We need a housing for the lower end of a lifting screw, four to a robot and 800 a year.

It stands on a machined steel seat; heights are from that seat. The seat has a 64 mm bore, and four M6 threads at ±29 mm in both directions. The plate is 7 mm thick there. A belt pulley with a 34 mm hub turns below, its top at −7 mm.

Inside go two angular contact bearings 7204 (20 x 47 x 14 mm), stacked, with the lower one's underside at 3 mm. A 32 mm lock nut turns directly beneath them. A 4 mm cover plate, held by the same four screws, clamps the outer rings from above. When the deck is down, screw heads under the lift nut reach to 39 mm.

Each screw presses down with up to 4.1 kN when the load is off centre. The screw has to stand true to the machined bore.

The load goes from the outer rings outward into the seat round its bore, so the block needs a good ledge, a true bore and little else. I mill it from 6061 plate in two set-ups and bore the bearing seat.

The plan is 76 mm square, which puts the four screws in the corners, well outside the 47 mm bore. The height is 31 mm: 3 mm of floor and 28 mm of bearings, nominally flush with the top. Each bearing may be 0.12 mm narrower than 14 mm, so the pair can lie 0.24 mm too low, and without a shim the flat cover would rest on the block alone. So I bore the seat 28.00 to 28.05 mm deep and lay a steel shim ring of 46.5 x 41 mm on the upper outer ring. The gap to fill is then 0 to 0.29 mm. It is measured on each block, and the ring is chosen from 0.05 to 0.35 mm in steps of 0.05 mm, so that it stands 0.02 to 0.07 mm above the block before the cover is screwed down and clamps the outer rings. With the 4 mm cover the block reaches 35 mm, 4 mm short of the lift nut's screw heads.

A spigot of 63.95 mm, 5 mm long, centres the block and ends 2 mm above the pulley. It also thickens the ledge under the bearings to 8 mm.

The ledge has a 41 mm hole, which clears the lock nut by 4.5 mm all round. The ring left under the bearings has 415 mm², so 4.1 kN presses on it with 10 MPa, little for this alloy.

The part in CadQuery (millimetres):

```python
"""Bearing block."""

import cadquery as cq

SPIGOT_PLAY = 0.05
THRUST_OD = 47
THRUST_W = 14
BLOCK = 76
BLOCK_H = 31
BLOCK_SPIGOT = (64, 5)
BLOCK_LIP = 41
BLOCK_BOLT = 29
CLEAR = {3: 3.4, 4: 4.5, 5: 5.5, 6: 6.6, 8: 9, 10: 11}


def four(x, y):
    return [(x, -y), (-x, -y), (x, y), (-x, y)]


BLOCK_BOLTS = four(BLOCK_BOLT, BLOCK_BOLT)

part = (
    cq.Workplane("XY")
    .box(BLOCK, BLOCK, BLOCK_H, centered=(True, True, False))
    .edges("|Z")
    .fillet(8)
    .faces(">Z")
    .workplane(origin=(0, 0, BLOCK_H))
    .pushPoints(BLOCK_BOLTS)
    .hole(CLEAR[6])
)
spigot = (
    cq.Workplane("XY", origin=(0, 0, -BLOCK_SPIGOT[1]))
    .circle((BLOCK_SPIGOT[0] - SPIGOT_PLAY) / 2)
    .extrude(BLOCK_SPIGOT[1])
)
part = part.union(spigot)

# Bored 28.00 to 28.05 deep; a shim ring chosen at assembly, which isn't drawn, lets the cover clamp the bearings
part = (
    part.faces(">Z")
    .workplane(origin=(0, 0, BLOCK_H))
    .cboreHole(BLOCK_LIP, THRUST_OD, 2 * THRUST_W)
)

largest = cq.selectors.RadiusNthSelector(-1)
part = part.faces(">Z").edges("%CIRCLE").edges(largest).chamfer(0.5)
part = part.faces("<Z").edges("%CIRCLE").edges(largest).chamfer(0.5)

result = part
```
